A wok's shell is a cylinder of 1.21 mm sheet, 177 mm high, with an inside radius of 255.8 mm. It hangs from one hub, 110 mm in diameter, which enters radially with its axis 88 mm below the rim's top. The sheet alone would flex there. We want a reinforcement inside the shell that spreads the hub's load.

The unit weighs 30 kg with food and its centre is 257 mm from the shell wall, which makes 76 N m of rocking at the hub. The tilting drive adds up to 200 N m of twist about the hub's axis.

The bowl limits the room: its outside radius is 248 mm at 18 mm below the rim's top and grows to 251 mm at 8 mm. Below that it curves away. Air in the shell is warm and can be damp. The part is never seen.

Twist is the smaller problem: 200 N m at 55 mm radius is 3.6 kN round a 345 mm weld, only 9 MPa even in the shell's own sheet. Rocking bends the sheet locally, and there stiffness grows with the cube of thickness. A 3.04 mm saddle is 16 times as stiff as the 1.21 mm shell.

Making the whole cylinder that thick would add about 4 kg. The saddle weighs 2 kg. It is 304, laser-cut, rolled to lie against the shell's inside and welded to shell and hub.

It wraps 150° round, about 670 mm, so the load enters the shell over a long arc and not at the hub's edge. It is 140 mm high and centred on the hub. The top edge is then 18 mm below the rim's top, where the bowl is still 4.5 mm away. The hub's hole is 110.4 mm, cut so that its edges stand square to the rolled sheet.

The part in build123d (millimetres):

```python
"""Cradle. Spreads the hub's load into the band."""

import math
from build123d import *

SKIN = 1.21
P3 = 3.04
WOK_AT = (340, 385, 1118)
SHELL_R = 257
TILT_Z = 1030
HUB_D = 110
CRADLE_H = 140
CRADLE_ARC = 150


def outline(points):
    """A closed outline through points (u, v), or (u, v, r) for a rounded corner."""
    spots, ends = [Vector(p[0], p[1]) for p in points], []
    for k, p in enumerate(points):
        at, r = spots[k], p[2] if len(p) > 2 else 0
        back, ahead = (spots[k - 1] - at).normalized(), (spots[(k + 1) % len(spots)] - at).normalized()
        half = math.radians(back.get_angle(ahead)) / 2
        reach = r / math.tan(half)
        ends.append((at + back * reach, at + (back + ahead).normalized() * (r / math.sin(half) - r) if r else None, at + ahead * reach))
    with BuildSketch() as sketch:
        with BuildLine():
            for k, (start, middle, end) in enumerate(ends):
                if (start - ends[k - 1][2]).length > 1e-6:
                    Line(ends[k - 1][2], start)
                if middle:
                    ThreePointArc(start, middle, end)
        make_face()
    return sketch.sketch


def rect(u0, u1, v0, v1, r=0):
    return outline([(u0, v0, r), (u1, v0, r), (u1, v1, r), (u0, v1, r)])


def oval(half_w, half_h, centre):
    with BuildSketch() as sketch:
        with Locations(centre):
            Ellipse(half_w, half_h)
    return sketch.sketch


def hub_window(inside):
    """Half the width of the hole for the hub, a mm of distance from the wok's axis: its edges stand square to the rolled sheet."""
    return math.tan(math.asin((HUB_D / 2 + 0.2) / inside))


def rolled(inside, t, low, high, arc):
    """A rolled sheet about z, centred on +x, with the hole for the hub."""
    revolve(Plane.XZ.rotated((0, 0, -arc / 2)) * rect(inside, inside + t, low, high), Axis.Z, arc)
    loft([Plane.YZ.offset(x) * oval(x * hub_window(inside), HUB_D / 2 + 0.2, (0, TILT_Z - WOK_AT[2])) for x in (inside - 12, inside + 12)], ruled=True, mode=Mode.SUBTRACT)


middle = TILT_Z - WOK_AT[2]
with BuildPart() as part:
    rolled(SHELL_R - SKIN - P3, P3, middle - CRADLE_H / 2, middle + CRADLE_H / 2, CRADLE_ARC)

result = part.part
```
